In a pump for ultrapure acids, this bellows holds the drive air, with liquid outside. 600 a year. Axial positions run inward from the chamber's rim.

- Chamber Ø165, flat rim Ø166 to 184; end wall at 83.5 mm, coned to 88 mm from Ø104 to Ø70
- Four rim keys at 45°, Ø177 to 184, 3.5 mm high, flanks 61.5 mm off the centre planes
- Screwed head clamps at -6.5 mm through a 164x4 O-ring, kept dry; its Ø112 boss reaches 6.5 mm
- Ø30.95 shaft with Ø58 disc, face at 72.5 ±14 mm; M27x2 stud, 32 mm long; an equal bellows on the shaft's other end
- Air side: Ø30x6 target under an M40x1.5 cap 7 mm long, of which 2.5 mm is a plain Ø38 nose, face at 22.5 mm mid-stroke
- At least 0.375 L a stroke
- 7 bar inside, 4 at 60 °C, 2 at 100 °C, without permanent set
- One year at 40 L/min, day and night
- Acids, ammonia, peroxide; no wetted metal or rubber

PTFE withstands all these liquids, and turning the bellows from one rod leaves no joint in its folds. Folds 162 mm outside and 124 inside, less the shaft, sweep 15,400 mm² x 28 mm = 0.43 L.

The seven folds have 2.7 mm leaves spanning 14 mm. As a clamped strip at 7 bar, a leaf sees 0.7 x 14²/(2 x 2.7²) = 9.4 MPa, below PTFE's yield of 10 to 14, before the stroke adds its share. Eight folds with 1.8 mm leaves would fit the same length, but at 0.7 x 14²/(2 x 1.8²) = 21 MPa the air alone would load them to 1.5 to 2.1 times yield, and they would take a set.

Thicker leaves carry the air better but suffer more from the stroke. Half the stroke, 14 mm over 13 leaves, strains them by 3 x 2.7 x 1.08/14² = 4.5%, against 2.6% for the 1.8 mm leaves. It shuts the 2.4 mm gaps by up to 2 x 1.08 = 2.2 mm, so the folds just stay apart. With PTFE's modulus of 500 MPa, the two bellows together push back by up to 2 x 500 x π x 143 x (2.7/14)³ x 1.08 = 3.5 kN, a third of the air's 0.7 x (15,400 + 750) = 11.3 kN, as no shaft takes up room on its side. Standing on its stop, a bellows bears air and stroke at once, and the stroke's 4.5% alone would mean 0.045 x 500 = 22 MPa at the leaves' edges, past yield. The stop limits that strain, but PTFE creeps even below its yield, so these sums don't rule out a set. So a standing test at all three pressures and a life test come before release.

The flange's lip seals on 2 mm of rim. Behind it, a 3 mm deep groove squeezes the O-ring 25%, which keeps the lip pressed as PTFE creeps. Keyways stop the head from twisting the folds as it is screwed on.

The Ø70 hub leaves 27 mm all round for the boring bar.

The part in CadQuery (millimetres):

```python
"""Bellows. Closed end on z = 0, flange at the top, at its free length."""

import cadquery as cq

SHAFT_THREAD = (27, 2)  # M27x2
M40_FINE = (40, 1.5)
COLLAR_X = 113.5  # the chamber's rim, from the pump's middle
KEY_AT = 61.5
STROKE = 28
DISC_T = 4
STOP_X = 23
CONE_D, CONE_H = 104, 4.5  # the closed end thickens toward its hub, and the wall is dished to match
BELLOWS_X = STOP_X + STROKE / 2 + DISC_T  # closed end at mid-stroke
LIP_D, LIP_H, FLANGE_Z = 170, 0.5, COLLAR_X - BELLOWS_X
FLANGE_D, FLANGE_T, FLANGE_CHAMFER, KEYWAY_AT, KEYWAY_R = 184, 6.5, 4, KEY_AT - 0.2, 2
ORING_ID, ORING_CORD, GLAND_W, GLAND_DEPTH = 164, 4, 5.3, 3  # on the air side, 80 Shore A, squeezed 25%
GLAND_D = ORING_ID + 2 * ORING_CORD
BELLOWS_OD, BELLOWS_ID, BELLOWS_L = 162, 124, FLANGE_Z + FLANGE_T
FOLDS, FOLD_WALL, FOLD_CREST, FOLD_GAP, FOLD_ROOT = 7, 2.7, 2.5, 2.4, 0.9  # walls for 7 bar, gaps for half the stroke
FOLD_DEPTH = (BELLOWS_OD - BELLOWS_ID) / 2 - FOLD_CREST
FOLD_PITCH = 2 * (FOLD_WALL + FOLD_GAP)
OUTER_GROOVES = [FLANGE_Z - FOLD_GAP / 2 - i * FOLD_PITCH for i in reversed(range(FOLDS))]
INNER_GROOVES = [z + FOLD_PITCH / 2 for z in OUTER_GROOVES[:-1]]
BELLOWS_END, HUB_D, HUB_TOP, HUB_FILLET = 13.5, 70, 50, 4
HUB_PIN_D, HUB_PIN_DEPTH, HUB_PIN_CIRCLE = 5, 10, 52  # two pin spanners tighten the bellows against each other
STUD_TAPPED = 35
STUD_DRILLED = 38
TARGET_T = 6
SKIN = 1.5
WELL_DEPTH, WELL_TAPPED = TARGET_T + SKIN, 5.2


def core(thread):
    """Diameter of the hole that a thread is cut into."""
    return round(thread[0] - thread[1], 1)


def rim(d, height):
    """Filter for the circular edges of diameter d at this height."""
    return lambda e: (e.geomType() == "CIRCLE" and abs(2 * e.radius() - d) < 1e-3
                      and abs(e.Center().z - height) < 1e-3)


body = (
    cq.Workplane("XZ")
    .polyline([
        (0, 0), (HUB_D / 2, 0), (CONE_D / 2, CONE_H), (BELLOWS_OD / 2, CONE_H), (BELLOWS_OD / 2, FLANGE_Z),
        (LIP_D / 2, FLANGE_Z), (LIP_D / 2, FLANGE_Z + LIP_H), (FLANGE_D / 2, FLANGE_Z + LIP_H), (FLANGE_D / 2, BELLOWS_L),
        (BELLOWS_OD / 2 - FOLD_CREST, BELLOWS_L), (BELLOWS_OD / 2 - FOLD_CREST, FLANGE_Z + FOLD_WALL),
        (BELLOWS_ID / 2, FLANGE_Z + FOLD_WALL), (BELLOWS_ID / 2, BELLOWS_END), (HUB_D / 2, BELLOWS_END),
        (HUB_D / 2, HUB_TOP), (0, HUB_TOP),
    ])
    .close()
    .revolve(360, (0, 0), (0, 1))
)

# Folds: grooves with round roots, from outside and inside in turn
outer_grooves = (
    cq.Workplane("XZ")
    .pushPoints([(BELLOWS_OD / 2, z) for z in OUTER_GROOVES])
    .slot2D(2 * FOLD_DEPTH, FOLD_GAP)
    .revolve(360, (0, 0), (0, 1))
)
inner_profile = (
    cq.Sketch()
    .push([(BELLOWS_ID / 2, z) for z in INNER_GROOVES])
    .rect(2 * FOLD_DEPTH, FOLD_GAP)
    .reset()
    .vertices()
    .fillet(FOLD_ROOT)
)
inner_grooves = cq.Workplane("XZ").placeSketch(inner_profile).revolve(360, (0, 0), (0, 1))

body = (
    body.cut(outer_grooves)
    .cut(inner_grooves)
    .edges().filter(rim(HUB_D, BELLOWS_END)).fillet(HUB_FILLET)
    .edges().filter(rim(BELLOWS_OD - 2 * FOLD_CREST, FLANGE_Z + FOLD_WALL)).fillet(FOLD_GAP / 2)
    .edges().filter(rim(FLANGE_D, BELLOWS_L)).chamfer(FLANGE_CHAMFER)
)

# Flange: the O-ring's groove and four keyways
gland = (
    cq.Workplane("XY", origin=(0, 0, BELLOWS_L))
    .circle(GLAND_D / 2)
    .circle(GLAND_D / 2 - GLAND_W)
    .extrude(-GLAND_DEPTH)
)
keyways = (
    cq.Workplane("XY", origin=(0, 0, BELLOWS_L))
    .rarray(3 * KEYWAY_AT, 3 * KEYWAY_AT, 2, 2)
    .rect(KEYWAY_AT, KEYWAY_AT)
    .extrude(-FLANGE_T)
    .edges("|Z")
    .fillet(KEYWAY_R)
)
body = body.cut(gland).cut(keyways)

# Hub: blind threads for the shaft on the wet side and the target cap on the dry side
result = (
    body.faces("<Z").workplane(origin=(0, 0, 0))
    .cboreHole(core(SHAFT_THREAD), SHAFT_THREAD[0], STUD_TAPPED, STUD_DRILLED)
    .copyWorkplane(cq.Workplane("XY", origin=(0, 0, HUB_TOP)))
    .cboreHole(core(M40_FINE), M40_FINE[0], WELL_TAPPED, WELL_DEPTH)
    .copyWorkplane(cq.Workplane("XY", origin=(0, 0, HUB_TOP)))
    .pushPoints([(HUB_PIN_CIRCLE / 2, 0), (-HUB_PIN_CIRCLE / 2, 0)])
    .hole(HUB_PIN_D, HUB_PIN_DEPTH)
)
```
